Please design the side plate of a folding arm's hinge on a spraying drone. Two stand upright, 36 mm apart, between two hub plates. Datum is the 6 mm pivot pin, with x outward.

The lower plate lies 15.5 mm below the pin and has 3.4 mm holes at x = 15 and 38, and a 3.1 mm locating hole at 26.5. The upper plate lies 39.5 mm above, with 3.4 mm holes at 29 and 53. All these holes lie 3 mm outside your inner face.

When the arm is up, its collar, from x = 73 to 83, pushes upward against your part at 30 mm above the pin. Each part takes 28 N m about the pin. When the arm is folded, a 2.5 mm key must pass through to a screw at x = 4.8, 9.1 below the pin, or on some arms at x = 6.7, 7.8 below.

It gets wet with fertiliser. We need 1,800 a year.

The part is a flat bracket with an upward stop, so one outline milled from 6061 does it, anodised against fertiliser. It is 6 mm thick, which puts the plates' holes on its middle and leaves 1.5 mm beside each M3 thread tapped into its edges.

A horn reaches out to x = 80, with its underside at 30 mm. The collar meets it about 75 mm from the pin, so it pushes with 28 / 0.075 = 370 N. At the horn's root, 12 mm further in, on a section of 6 x 9.5 mm, that gives about 50 MPa.

The pivot hole is reamed and has a small lead-in for the pin. One 3 mm dowel, pressed into the lower edge at 26.5, fixes the cheek's place but would let it turn. The pivot pin, put through both cheeks before the screws are tightened, keeps them square, so the screws only clamp.

The key hole is 5.5 mm wide and centred between the two screw positions, so one cheek serves every arm. The lightening holes have the same diameter, so one drill makes them all, with 4 mm between neighbours in a row.

The model, in OpenSCAD:

```openscad
// Cheek.

$fn = 96;
eps = 0.01;

PIVOT_D = 6;
LEAD_IN = 0.4;
TUBE_RISE = 22;
SCREW_D = 3;
CORE = 2.5;
DOWEL_SEAT_D = 2.97;
STACK = 55;
PIVOT_UP = 15.5;
THREAD_DEPTH = 8.5;
CHIP_ROOM = 3;
CHEEK_T = 6;
CHEEK_TOP = STACK - PIVOT_UP;
SHOULDER = 8;
HORN = TUBE_RISE + SHOULDER;
CHEEK_OUTLINE = [
    [20, CHEEK_TOP], [2, 10], [-9, 5], [-9, -PIVOT_UP], [45, -PIVOT_UP], [67, 20],
    [63, HORN], [80, HORN], [80, 38], [68, 38], [63, CHEEK_TOP]
];
CORNER_R = 2.5;
CHEEK_HOLE_D = 5.5;
CHEEK_HOLE_PITCH = 9.5;
CHEEK_ROWS = [[36, 32, 2], [22, 23, 5], [17, 14, 5], [12, 5, 5], [21.5, -4, 2]];  // first hole and count
TOP_SCREWS = [29, 53];
BOTTOM_SCREWS = [15, 38];
CHEEK_DOWEL_AT = 26.5;
CHEEK_DOWEL_IN = 6;
KEY_HOLE = [5.8, -8.4];  // a key reaches the pinch screw of the folded arm through it

CHEEK_HOLES = concat(
    [for (row = CHEEK_ROWS) for (k = [0 : row[2] - 1]) [row[0] + k * CHEEK_HOLE_PITCH, row[1]]],
    [KEY_HOLE]
);

// A blind tapped hole that enters at z = 0 and ends in the drill's point.
module tapped() {
    core = CORE / 2;
    bottom = -THREAD_DEPTH - CHIP_ROOM;
    rotate_extrude()
        polygon([
            [0, eps], [SCREW_D / 2, eps], [SCREW_D / 2, -THREAD_DEPTH],
            [core, -THREAD_DEPTH], [core, bottom], [0, bottom - 0.6 * core]
        ]);
}

// A blind reamed hole that enters at z = 0 and ends in the drill's point.
module dowel_seat(depth) {
    r = DOWEL_SEAT_D / 2;
    rotate_extrude()
        polygon([[0, 1], [r, 1], [r, -depth - 1], [0, -depth - 1 - 0.6 * r]]);
}

// The outline with its outer and inner corners rounded.
module outline() {
    offset(r = -CORNER_R) offset(delta = CORNER_R)
        offset(r = CORNER_R) offset(delta = -CORNER_R)
            polygon(CHEEK_OUTLINE);
}

module cheek() {
    difference() {
        linear_extrude(height = CHEEK_T, center = true)
            difference() {
                outline();
                for (p = CHEEK_HOLES)
                    translate(p) circle(d = CHEEK_HOLE_D);
                circle(d = PIVOT_D);
            }

        // lead-in at both ends of the pivot hole
        for (side = [0, 1])
            mirror([0, 0, side])
                translate([0, 0, CHEEK_T / 2 - LEAD_IN - eps])
                    cylinder(h = LEAD_IN + 2 * eps, r1 = PIVOT_D / 2 - eps, r2 = PIVOT_D / 2 + LEAD_IN + eps);

        translate([CHEEK_DOWEL_AT, -PIVOT_UP, 0])
            rotate([90, 0, 0]) dowel_seat(CHEEK_DOWEL_IN);

        for (x = TOP_SCREWS)
            translate([x, CHEEK_TOP, 0]) rotate([-90, 0, 0]) tapped();
        for (x = BOTTOM_SCREWS)
            translate([x, -PIVOT_UP, 0]) rotate([90, 0, 0]) tapped();
    }
}

cheek();
```
